A robot's tool flange and the tool's adapter both have a 63 mm recess, and neither has a spigot. Measured from the face where they meet, the flange's recess is 6 mm deep and the adapter's 10 mm, with a 50 mm hole through the adapter beyond it. What is needed is a loose piece that centres one on the other, goes in by hand and never keeps the faces apart; screws and a dowel carry the load and the torque. The yearly need is 1,500.

Since screws and dowel carry the load, this piece only has to be round, true to size and easy to fit. It is turned from 6061-T6 bar in two chuckings.

The outside is 62.97 mm, which leaves 0.03 mm in each recess: it slides in by hand and still centres closely. The two recesses are 16 mm deep together and the ring is 15.5 mm long, so the flange and the adapter always meet before the ring bottoms. A bore of 50 mm matches the hole in the adapter and leaves a wall of about 6.5 mm, stiff enough to stay round in the chuck. Both outer edges have a 0.5 mm chamfer to lead into the recesses.

The model, in FreeCAD:

```python
"""Centring ring."""

import FreeCAD as App
import Part
from FreeCAD import Vector

LEAD = 0.5  # lead-in chamfer
SLIP = 0.03
FLANGE_RECESS = 63

low, high = -5.5, 10
outside = (FLANGE_RECESS - SLIP) / 2
inside = 50 / 2

profile = Part.makePolygon([
    Vector(inside + LEAD, 0, low),
    Vector(outside - LEAD, 0, low),
    Vector(outside, 0, low + LEAD),
    Vector(outside, 0, high - LEAD),
    Vector(outside - LEAD, 0, high),
    Vector(inside + LEAD, 0, high),
    Vector(inside, 0, high - LEAD),
    Vector(inside, 0, low + LEAD),
    Vector(inside + LEAD, 0, low),
])

result = Part.Face(profile).revolve(Vector(0, 0, 0), Vector(0, 0, 1), 360)
Part.show(result)
```
